- What it does: joins a thin door skin to its hinge tube on a drone, and holds the magnets that keep the door open or shut.
- Datum: the hinge axis, with the door shut.
- Hinge tube: 8 mm outside, cross-drilled for a 3 x 12 mm spring pin that stands 9.7° off vertical, its lower end outboard.
- Skin: its inner face is 5.6 mm inboard of the axis, vertical down to 118 mm below it, then curving inboard at 49.4 mm radius. It is notched round the hinge.
- Two magnets, 10 mm across and 3 mm thick. One, 72 mm below the axis, pulls outward through the skin when the door is open. The other, 110 mm below, pulls inward when it is shut.
- Shut stop: a fixed face 10.7 mm inboard of the axis at the lower magnet.
- Load: 1.1 N m, as three such joints on each door share the drive's peak torque of 3.3 N m.
- Yearly need: 192.

An eye, a curved bonding face and two magnet seats in one small piece suit sintered PA12, which needs no tool at 192 a year.

The rib is 10 mm wide and 5 mm deep. It follows the skin with 0.1 mm for glue: 120 mm straight, then 52° of the curve. Its inner face so lies 10.7 mm from the axis and meets the stop directly.

The eye is 13 mm across with an 8.2 mm bore. The pin bears on about 1.9 mm of nylon on each side of the tube. With 1.1 N m that is 109 N on 5.7 mm², or 19 MPa, which PA12 carries. A door that jams right at one rib could load it up to three times as much; that is to be tested.

Round bosses of 14 mm widen the rib at the magnets. Both pockets open towards the skin, which closes them, so no magnet can fall into the bay. The upper one is 3.1 mm deep, to keep its magnet close to the skin. The lower one is 3.5 mm deep and leaves only 1.5 mm of nylon towards the stop.

CAD program (CadQuery, mm):

```python
"""Door rib. Its upper magnet holds the door open, through the sheet, and its lower one holds it shut.

Drawn in the aircraft's frame with the door shut: X outboard, Z up, and the hinge axis along Y at X = 110, Z = 396."""

import math
import cadquery as cq

HALF = 105
BELLY = 228
CORNER = 50
PANEL = 0.6
BOND = 0.1
GLUE = 0.2
DECK = 400
HINGE_X = 110
HINGE_Z = 396
HINGE_D = 8
HINGE_EYE = 13
DOOR_NOTCH = 389
DOOR_RIB, DOOR_RIB_DEPTH = 10, 5
MAGNET, OPEN_CATCH_Z, SHUT_CATCH_Z, CATCH_BOSS = (10, 3), 324, 286, 14  # magnets' diameter and thickness, their heights with the door shut, and diameter of the bosses
MODULE = 1
PINION_TEETH = 18
GEAR_TEETH = 26
SPRING_PIN = (3, 12, 0.6)  # ISO 8752: diameter, length and wall
GEAR_X = 91
GEAR_Z = HINGE_Z + math.sqrt((MODULE * (PINION_TEETH + GEAR_TEETH) / 2) ** 2 - (HINGE_X - GEAR_X) ** 2)
MESH = math.degrees(math.atan2(HINGE_X - GEAR_X, GEAR_Z - HINGE_Z))  # from straight down to the line of centres
PINION_TURN = 2.5 * 360 / PINION_TEETH  # back from there to the pins, which so stand nearly upright


def sin(a):
    return math.sin(math.radians(a))


def cos(a):
    return math.cos(math.radians(a))


def on_bend(radius, angle):
    """The point in XZ at an angle below horizontal on the rib's lower bend."""
    return HALF - CORNER + radius * cos(angle), BELLY + CORNER - radius * sin(angle)


RIB_INSIDE = HALF - PANEL - BOND - DOOR_RIB_DEPTH  # of a shut door
RIB_OUTSIDE = RIB_INSIDE + DOOR_RIB_DEPTH
BEND = 52
OUTER_R = CORNER - PANEL - BOND
INNER_R = OUTER_R - DOOR_RIB_DEPTH

CATCHES = ((OPEN_CATCH_Z, MAGNET[1] + BOND), (SHUT_CATCH_Z, MAGNET[1] + 0.5))  # height and depth of the pockets, which the door's sheet closes

lean = cq.Vector(sin(MESH - PINION_TURN), 0, -cos(MESH - PINION_TURN))

# Bent strip
rib = (
    cq.Workplane("XZ")
    .moveTo(RIB_OUTSIDE, DECK - 2)
    .lineTo(*on_bend(OUTER_R, 0))
    .threePointArc(on_bend(OUTER_R, BEND / 2), on_bend(OUTER_R, BEND))
    .lineTo(*on_bend(INNER_R, BEND))
    .threePointArc(on_bend(INNER_R, BEND / 2), on_bend(INNER_R, 0))
    .lineTo(RIB_INSIDE, DECK - 2)
    .close()
    .extrude(DOOR_RIB / 2, both=True)
)

# Hinge eye and its web
eye = cq.Workplane("XZ").center(HINGE_X, HINGE_Z).circle(HINGE_EYE / 2).extrude(DOOR_RIB / 2, both=True)
web = (
    cq.Workplane("XZ")
    .polyline([(HALF - 2, DOOR_NOTCH + 0.6), (HINGE_X, DOOR_NOTCH + 0.6), (HINGE_X, DECK - 2), (HALF - 2, DECK - 2)])
    .close()
    .extrude(DOOR_RIB / 2, both=True)
)
rib = rib.union(web).union(eye)

# Hinge bore and spring pin hole
bore = cq.Workplane("XZ").center(HINGE_X, HINGE_Z).circle((HINGE_D + GLUE) / 2).extrude(DOOR_RIB, both=True)
pin = (
    cq.Workplane(cq.Plane(origin=(HINGE_X, 0, HINGE_Z), xDir=(0, 1, 0), normal=lean))
    .circle(SPRING_PIN[0] / 2)
    .extrude(HINGE_EYE, both=True)
)
rib = rib.cut(bore).cut(pin)

# Magnet bosses and pockets
for z, depth in CATCHES:
    boss = cq.Workplane("YZ", origin=(RIB_INSIDE, 0, z)).circle(CATCH_BOSS / 2).extrude(DOOR_RIB_DEPTH)
    pocket = cq.Workplane("YZ", origin=(RIB_OUTSIDE, 0, z)).circle((MAGNET[0] + GLUE) / 2).extrude(-depth)
    rib = rib.union(boss).cut(pocket)

result = rib
```
